A cross member holds the upper bearings of two steering kingpins at one end of a robot base. From its middle, the kingpins' flanged bearings, 22 mm outside, sit at ±203 mm; two 25 mm wide rails lie on top at ±19.5 mm, each on two M5 screws 16 mm apart with a 3 mm pin between; and a plate below the middle takes two M4 screws 16 mm apart. Upright end plates meet the underside at ±164.25 mm, each on two M4 screws 13 mm apart and two 3 mm pins, one on the centre line and one 12.5 mm off it, to opposite sides at the two ends. The front and rear members are mirror images in this. A bearing can push 410 N in any level direction and 360 N upward, and suspension parts swing 42 mm from each kingpin. Ten are needed a year.

The longest levers lie in the bar's own plane, so it is flat sheet on its broad face. I laser-cut it from 4.76 mm duplex stainless steel 1.4462, 32 mm wide and 452 mm long.

With 410 N at a kingpin, the nearer rail is 183.5 mm away. The 75 N m there gives about 125 MPa through the screw holes, below the roughly 210 MPa at which 304 yields. The upward 360 N, 39 mm from the end plate's screws, brings about 215 MPa there, already just over 304's yield, and the level 410 N adds about 34 MPa when both act at once. In 304 the bar would then be about 40 MPa over and could stay bent. The duplex steel yields at about 450 MPa, 1.8 times the 249 MPa of both loads together.

At each bearing the bar widens to 44 mm, leaving 11 mm of metal beside the seat. The cut-off corners stay well inside the 42 mm swing.

The laser leaves the bearing seats to the mill, which bores both to 21.99 mm for a press fit and drills the screw holes in the same set-up. Duplex is tougher to cut than 304, so the mill runs slower, with carbide tools. The off-centre pin holes are placed so that the bar, turned over, serves the other end.

The model, in CadQuery:

```python
"""Upper bar."""

import cadquery as cq

CLEAR = {4: 4.5, 5: 5.5}
EDGE = 0.4
EDGE_BREAK = 0.3
KING_Y = 203
F6900 = (22, 6, 25, 1.5, 13.8)
SMALL_SEAT = F6900[0] - 0.01  # bored for a press fit
TOP_RAIL_Y = 19.5
BAR_W, BAR_T, BAR_PAD, BAR_END, BAR_PAD_CUT = 32, 4.76, 44, 23, 9  # duplex stainless steel 1.4462; 304 would yield at the end plates' screws
BAR_HOLES_Y, BAR_HOLE_X, BAR_HOLE_D = (45, 65, 110, 130), 8, 4.5
BAR_SCREW_X = 8
END_PLATE_Y = -34
END_PLATE_T = 9.5
END_SCREW_X = (-6.5, 6.5)
END_PIN_X = (0, 12.5)  # two pins at each end fix the end plate's place and hold it square
SIDES = (-1, 1)

END_SCREW_Y = END_PLATE_Y - END_PLATE_T / 2

BAR_SEATS = [(0, s * KING_Y) for s in SIDES]
SPARE_HOLES = [(BAR_HOLE_X, s * y) for y in BAR_HOLES_Y for s in SIDES]
BAR_SCREWS = [(x, s * (KING_Y + END_SCREW_Y)) for x in END_SCREW_X for s in SIDES]
BAR_SCREWS += [(s * BAR_SCREW_X, 0) for s in SIDES]
RAIL_SCREWS = [(i * BAR_SCREW_X, j * TOP_RAIL_Y) for i in SIDES for j in SIDES]
PINS = [(s * x, s * (KING_Y + END_SCREW_Y)) for x in END_PIN_X for s in SIDES]
PINS += [(0, j * TOP_RAIL_Y) for j in SIDES]


def bar_blank():
    pads = (
        cq.Workplane("XY")
        .pushPoints(BAR_SEATS)
        .rect(BAR_PAD, 2 * BAR_END)
        .extrude(BAR_T)
        .edges("|Z")
        .chamfer(BAR_PAD_CUT)
    )
    return cq.Workplane("XY").rect(BAR_W, 2 * KING_Y).extrude(BAR_T).union(pads)


def make_upper_bar():
    return (
        bar_blank()
        .faces("|Z")
        .edges()
        .chamfer(EDGE_BREAK)
        # seats and spare holes, with a lead-in at both mouths
        .faces(">Z")
        .workplane(origin=(0, 0, 0))
        .pushPoints(BAR_SEATS)
        .hole(SMALL_SEAT)
        .pushPoints(SPARE_HOLES)
        .hole(BAR_HOLE_D)
        .edges("%CIRCLE")
        .chamfer(EDGE)
        # screw and pin holes
        .faces(">Z")
        .workplane(origin=(0, 0, 0))
        .pushPoints(BAR_SCREWS)
        .hole(CLEAR[4])
        .pushPoints(RAIL_SCREWS)
        .hole(CLEAR[5])
        .pushPoints(PINS)
        .hole(3)
    )


result = make_upper_bar()
```
